Four identical supports carry the body of an indoor delivery robot above its base, across an open slot that a lidar looks through. We need 8,000 a year.

Each stands between a 4 mm aluminium deck and a 3 mm steel floor. The facing surfaces are 82 mm apart and parallel, and both plates have a 9 mm hole on the support's axis. In plan the four stand 370 mm apart across the robot and 177 mm apart fore and aft.

A push of 110 N, 644 mm above the deck, tries to tip the body forward or back. That is 71 N m, or 200 N of pull in each support on one side. The front two stand 235 mm from the lidar, and neither may hide more than 6 degrees of its view. Spilled drinks and cleaning water can reach them.

The length is fixed at 82 mm, so what is left to choose is section, thread and material. A round bar looks equally narrow from every side. At 20 mm it hides 20 / 235 rad, or 4.9 degrees. It also keeps a contact ring about 5 mm wide around each 9 mm hole, which stops the body rocking on its seats.

Both ends are faced and tapped M8, drilled 24 mm deep, with a 0.5 mm chamfer on the rims. That leaves 34 mm solid between the holes. An M8 has 36.6 mm² of stress area, so 200 N of pull is 5.5 MPa.

Free-cutting steel suits a part that is all facing, drilling and tapping, at 8,000 a year. Zinc plating protects it from spills; the threads are masked so that they keep their fit.

The part in CadQuery (millimetres):

```python
"""Post."""

import cadquery as cq

PLATE_Z = 50
PLATE_T = 4
PLATE_TOP = PLATE_Z + PLATE_T
PILLAR_L = 248
DECK_T = 4
DECK_Z = PLATE_TOP + PILLAR_L
DECK_TOP = DECK_Z + DECK_T
FLOOR_Z = 388
POST_D, POST_L = 20, FLOOR_Z - DECK_TOP

TAP_DEPTH = {5: 20, 6: 20, 8: 24}  # drilled depth of each blind thread
LEAD_IN = 0.5
d = POST_D
length = POST_L
thread = 8

result = (
    cq.Workplane("XY")
    .circle(d / 2)
    .extrude(length)
    .faces("<Z or >Z")
    .edges()
    .chamfer(LEAD_IN)
    .cut(cq.Workplane("XY").circle(thread / 2).extrude(TAP_DEPTH[thread]))
    .cut(
        cq.Workplane("XY", origin=(0, 0, length))
        .circle(thread / 2)
        .extrude(-TAP_DEPTH[thread])
    )
)
```
